- Carries the motors, cell and board of a nano quadcopter (up to 20 g) and stands it in its cage.
- Datum: floor centre; y left, z up.
- Cage: four 2.2 mm holes on a 34 mm square, in pads whose tops are at z = 2.2. Push fit by hand.
- Above each hole, a motor: 6 mm can, underside at z = 13.3. Two leads leave it below and turn up inboard. Pressing on a propeller pushes down with about 25 N.
- Board: underside at z = 18.6, the joint with the upper shell.
- Cell: 16 × 19 × 6.5 mm, long side along y, top at z = 14.9, needs cooling.
- Charging socket: 4.25 mm wide, under the board, facing −y.
- Screws: 1.2 × 6 mm, heads 2.3 mm, from below at radius 15.6 mm on the diagonals; they bite from z = 19.4 up.
- Upper shell: its rim is an X with 7 mm arms, hollow flanks 10.7 mm from the centre and ends of 4.75 mm radius round the motors. Six barbs, 0.5 mm proud, shoulders at z = 20.2: 3 mm wide outside the motors, 4.8 mm at nose and tail.
- 100,000 a year; no slides in the mould.

Six barbs have to be caught without slides in the mould, so loops rise 3 mm above the joint and spring over them. Steel from the lower mould half comes up through their eyes. PP bears that bending, and injection moulding gives the whole shell, mostly with 0.8 mm walls.

Each motor stands on a 0.5 mm ledge, which takes the push of the propeller. Below it about 3 mm is left for the leads to turn into a duct on the inboard side. A hollow leg carries on down to a ribbed foot, 0.08 mm larger than its hole.

The cell lies in a tub 16.8 × 19.3 mm inside at the floor, flared at the mouth so that it drops in. Four notches in the tub's lower edges let heat out, though they expose some of the pouch. Four bosses carry the board. Screw seats at z = 17 sink the heads and leave 3.6 mm of screw for the upper shell.

The model, in build123d:

```python
"""Bottom shell."""

import functools
import math
from build123d import *

ON_BASE = (Align.CENTER, Align.CENTER, Align.MIN)
FROM_TOP = (Align.CENTER, Align.CENTER, Align.MAX)
DRAFT, SHUT_OFF = 1.5, 3  # on walls, and where the mould's steel shuts on steel
MOTOR_PITCH = 34
MOTOR_R = MOTOR_PITCH / math.sqrt(2)
CUP_H = 2.2
FOOT_HOLE_D, FOOT_L, FOOT_RIBS = 2.2, 2.1, 8
KNURL_GRIP, KNURL_PLAY = 0.08, 0.1  # on the diameter, the ribs of a foot stand into its hole (about 10 N a foot), and the land between them clears it
WALL = 0.8
SEAM_Z = 18.6
WAIST_HALF = 10.7
ARM_HALF = 3.5
BELLY_Z, BELLY_R = 15.2, 1.8
POD_R = 4.75
STEP_Z = 26.3
BARREL_R, BARREL_Z = 4.3, 14.8
SLEEVE_R, SLEEVE_END_R, SLEEVE_Z = 3.85, 3.55, 9.3
DUCT_OFFSET, DUCT_D, DUCT_BEVEL = 2.9, 3.5, 1.8
ARM_PAD_R, ARM_PAD_D, ARM_PAD_H = 19.2, 4, 0.3
LEG_TOP, LEG_END, LEG_CORNER = (4.0, 4.6), (3.6, 4.0), 1.1
LEG_GROOVE_W, LEG_GROOVE_DEPTH = 1.8, 0.6
LEG_CORE = (1.6, 2.8)
TUB_L, TUB_W, TUB_Z, TUB_CORNER, TUB_EDGE = 18.4, 20.9, 7.6, 1.4, 0.6
TUB_DRAFT = 1
TUB_LEAD_IN = 0.4
NOTCH_W, NOTCH_PITCH, NOTCH_H, NOTCH_REACH = 3, 7.6, 3, 2.6
WINDOW_W = 5.1
WINDOW_LOW = 13.5
WINDOW_CORNER = 0.8
LOOP_GAP, LOOP_T, LOOP_H, LOOP_BAR, LOOP_POST = 0.15, 0.95, 3, 1.2, 1.1
POD_LOOP_W, NOSE_LOOP_W = 5.6, 7.4
SCREW_R = 15.6
CLEAR_D = 1.5
BOSS_D = 2.9
SEAT_Z, SEAT_D = 17, 2.6
CAN_D = 6
CAN_L = 12
CAN_PLAY, CAN_END_PLAY, LEDGE = 0.1, 0.2, 0.5  # it stands on a ledge in the bottom shell, and the top shell's lip lies just over it
MOTOR_Z = STEP_Z - WALL - CAN_END_PLAY - CAN_L


def slope(degrees):
    return math.tan(math.radians(degrees))


def polar(r, angle, z=0, across=0):
    """A point at radius r on the ray at that angle, moved sideways by across."""
    return Vector(r, across, z).rotate(Axis.Z, angle)


def arms(r):
    """Four places on the diagonals, each with its x pointing outward."""
    return PolarLocations(r, 4, start_angle=45)


@functools.cache
def knurled_pin(hole_d, length, ribs):
    """A pin with a straight knurl and a lead-in, for a hole of that size."""
    crest, root, lead_in = (hole_d + KNURL_GRIP) / 2, (hole_d - KNURL_PLAY) / 2, 0.3
    with BuildPart() as pin:
        with BuildSketch():
            Polygon(*[polar(root if k % 2 else crest, 180 * k / ribs) for k in range(2 * ribs)], align=None)
        extrude(amount=length)
        Cone(crest - lead_in + length, crest - lead_in, length, align=ON_BASE, mode=Mode.INTERSECT)
    return pin.part


FLANK_R = (WAIST_HALF - ARM_HALF * math.sqrt(2)) / (math.sqrt(2) - 1)  # the hollow flank runs into both arms


def cross(inset, reach):
    """The X of the body seen from above: hollow flanks between straight arms."""
    half, root = ARM_HALF - inset, ARM_HALF + FLANK_R
    with BuildSketch() as plan:
        with BuildLine():
            for a in (45, 135, 225, 315):
                Polyline(polar(root, a, across=-half), polar(reach, a, across=-half), polar(reach, a, across=half), polar(root, a, across=half))
                ThreePointArc(polar(root, a, across=half), polar(WAIST_HALF - inset, a + 45), polar(root, a + 90, across=-half))
        make_face()
    return plan.sketch


def catches(profile, trim):
    """A profile (distance from the wall, height) swept along the wall at each of the six catches: outside the pods, at the nose and at the tail.
    Each is narrower than its loop by trim on both sides."""
    kinds = [(POD_R, 1, POD_LOOP_W, arms(MOTOR_R).locations), (FLANK_R, -1, NOSE_LOOP_W, [Rot(Z=a) * Pos(-WAIST_HALF - FLANK_R, 0) for a in (0, 180)])]
    solids = []
    for r, way, width, places in kinds:
        angle = math.degrees((width - 2 * trim) / (r + way * LOOP_T / 2))
        with BuildPart() as one:
            with BuildSketch(Plane.XZ.rotated((0, 0, -angle / 2))):
                with BuildLine():
                    Polyline(*[(r + way * out, z) for out, z in profile], close=True)
                make_face()
            revolve(axis=Axis.Z, revolution_arc=angle)
        solids += [place * one.part for place in places]
    return solids


EYE_TOP = SEAM_Z + LOOP_H - LOOP_BAR
LOOP_OUT = LOOP_GAP + LOOP_T
LOOP_PROFILE = [(-0.7, SEAM_Z - 2.5), (LOOP_OUT - 0.1, SEAM_Z - 1.4), (LOOP_OUT, SEAM_Z), (LOOP_OUT - 0.1, SEAM_Z + LOOP_H), (LOOP_GAP + 0.3, SEAM_Z + LOOP_H),
                (LOOP_GAP + 0.04, SEAM_Z + LOOP_H - 0.5), (LOOP_GAP, SEAM_Z), (-0.7, SEAM_Z)]
EYE_PROFILE = [(-1, BELLY_Z), (2, BELLY_Z), (2, EYE_TOP), (-1, EYE_TOP)]


def rim_notch(side, width, z, corner):
    """A notch from the seam to height z, through the left (side 1) or right (side -1) flank."""
    with BuildPart() as notch:
        with BuildSketch(Plane.XZ.offset(-side * (TUB_W / 2 - 2 * WALL))) as mouth:
            end = width / 2 - abs(z - SEAM_Z) * slope(SHUT_OFF)
            Polygon((-width / 2, SEAM_Z), (width / 2, SEAM_Z), (end, z), (-end, z), align=None)
            fillet([v for v in mouth.vertices() if abs(v.Y - z) < 0.01], corner)
        extrude(amount=4.5, dir=(0, side, 0))
    return notch.part


@functools.cache
def bottom_pod(inset):
    """A motor sleeve of the bottom shell with its lead duct and leg, outside or (inset by the wall) inside."""
    bore = (CAN_D + CAN_PLAY) / 2
    floor, duct = SLEEVE_Z + inset, DUCT_D / 2 - inset
    with BuildPart() as pod:
        with BuildSketch(Plane.XZ):
            with BuildLine():
                rim = (POD_R - inset, SEAM_Z)
                neck = (bore + 0.05, BARREL_Z + 0.3) if inset else (BARREL_R, BARREL_Z)
                TangentArc(rim, neck, tangent=(-slope(DRAFT), -1))
                if inset:  # the motor stands on a ledge; below it is room for the leads
                    Polyline(neck, (bore, MOTOR_Z), (bore - LEDGE, MOTOR_Z), (bore - LEDGE - 0.1, floor), (0, floor), (0, SEAM_Z), rim)
                else:
                    shoulder = RadiusArc(neck, (SLEEVE_R, BARREL_Z - 0.6), 1)
                    Polyline(shoulder @ 1, (SLEEVE_END_R, floor + 0.6), (SLEEVE_END_R - 0.6, floor), (0, floor), (0, SEAM_Z), rim)
            make_face()
        revolve(axis=Axis.Z)
        knee = SLEEVE_Z + DUCT_BEVEL + inset / 2
        for x, z, r in ((DUCT_BEVEL - DUCT_OFFSET, floor + 0.1, duct), (-DUCT_OFFSET, knee, duct), (-DUCT_OFFSET, SEAM_Z, duct + 0.2)):
            with BuildSketch(Plane((x, 0, z))):
                Circle(r)
        loft(ruled=True)
        if inset:
            for z, draft in ((floor, 0), (CUP_H + inset, 0.4)):
                with BuildSketch(Plane((-LEG_GROOVE_DEPTH / 2, 0, z))):
                    RectangleRounded(LEG_CORE[0] - draft, LEG_CORE[1] - draft, 0.5)
            loft()
        else:
            for z, size in ((SLEEVE_Z, LEG_TOP), (CUP_H, LEG_END)):
                with BuildSketch(Plane.XY.offset(z)):
                    RectangleRounded(*size, LEG_CORNER)
            loft()
            for z, size, draft in ((SLEEVE_Z, LEG_TOP, 0.2), (CUP_H, LEG_END, 0)):  # the groove down the leg's outer side
                with BuildSketch(Plane((size[0] / 2, 0, z))):
                    RectangleRounded(2 * LEG_GROOVE_DEPTH, LEG_GROOVE_W - draft, 0.3)
            loft(mode=Mode.SUBTRACT)
            with Locations((ARM_PAD_R - MOTOR_R, 0, BELLY_Z - ARM_PAD_H)):
                Cone(ARM_PAD_D / 2 - ARM_PAD_H, ARM_PAD_D / 2 + ARM_PAD_H, 2 * ARM_PAD_H, align=ON_BASE)
            with Locations(Location((0, 0, CUP_H), (180, 0, 0))):
                add(knurled_pin(FOOT_HOLE_D, FOOT_L, FOOT_RIBS))
    return pod.part


@functools.cache
def bottom_form(inset=0):
    """The bottom shell as one solid, or (inset by the wall) the room in it."""
    with BuildPart() as tub:
        with BuildSketch(Plane.XY.offset(TUB_Z + inset)):
            RectangleRounded(TUB_L - 2 * inset, TUB_W - 2 * inset, TUB_CORNER - inset)
        extrude(amount=SEAM_Z - TUB_Z - inset, taper=-TUB_DRAFT)
        fillet(tub.faces().sort_by(Axis.Z)[0].edges(), TUB_EDGE / 2 if inset else TUB_EDGE)
    with BuildPart() as form:
        with BuildSketch(Plane.XY.offset(SEAM_Z)):
            add(cross(inset, MOTOR_R - 1.5))
        extrude(amount=BELLY_Z + inset - SEAM_Z, taper=DRAFT)
        fillet([e for e in form.faces().sort_by(Axis.Z)[0].edges() if math.hypot(e.center().X, e.center().Y) < MOTOR_R - 2], BELLY_R - inset)
        add(tub.part)
        with arms(MOTOR_R):
            add(bottom_pod(inset))
    return form.part


@functools.cache
def bottom_room():
    """The room in the bottom shell, round four bosses that carry the board. The tub's mouth is flared for the cell."""
    with BuildPart() as room:
        add(bottom_form(WALL))
        for z, flare in ((BELLY_Z, 0), (BELLY_Z + WALL + TUB_LEAD_IN, TUB_LEAD_IN * 2)):
            with BuildSketch(Plane.XY.offset(z)):
                RectangleRounded(TUB_L - 2 * WALL + 2 * flare, TUB_W - 2 * WALL + flare / 2, TUB_CORNER - WALL + flare / 2)
        loft()
        with Locations((0, 0, BELLY_Z)), arms(SCREW_R):
            Cone(SEAT_D / 2 + WALL + 0.1, SEAT_D / 2 + WALL - 0.2, SEAT_Z + WALL - BELLY_Z, align=ON_BASE, mode=Mode.SUBTRACT)
            Cone(BOSS_D / 2 + 0.2, BOSS_D / 2, SEAM_Z - BELLY_Z, align=ON_BASE, mode=Mode.SUBTRACT)
    return room.part


@functools.cache
def screw_holes():
    """Counterbored holes for the four body screws."""
    with BuildPart() as holes:
        with Locations((0, 0, SEAT_Z)), arms(SCREW_R):
            Cone(SEAT_D / 2 + 0.1, SEAT_D / 2, 3, align=FROM_TOP)
            Cylinder(CLEAR_D / 2, SEAM_Z - SEAT_Z, align=ON_BASE)
    return holes.part


@functools.cache
def loops():
    """The loops that spring over the top shell's barbs."""
    return [blank - eye for blank, eye in zip(catches(LOOP_PROFILE, 0), catches(EYE_PROFILE, LOOP_POST))]


@functools.cache
def tub_notches():
    """Two cooling notches in the lower edge of each flank of the battery tub."""
    with BuildPart() as notches:
        with BuildSketch(Plane.XY.offset(TUB_Z + NOTCH_H)):
            with GridLocations(NOTCH_PITCH, TUB_W, 2, 2):
                Rectangle(NOTCH_W, 2 * NOTCH_REACH)
        extrude(amount=-NOTCH_H - 1, taper=-3)
    return notches.part


@functools.cache
def socket_window():
    return rim_notch(-1, WINDOW_W, WINDOW_LOW, 2 * WINDOW_CORNER)


with BuildPart() as shell:
    add(bottom_form())
    add(loops())
    add(bottom_room(), mode=Mode.SUBTRACT)
    add(screw_holes(), mode=Mode.SUBTRACT)
    add(tub_notches(), mode=Mode.SUBTRACT)
    add(socket_window(), mode=Mode.SUBTRACT)

result = shell.part
```
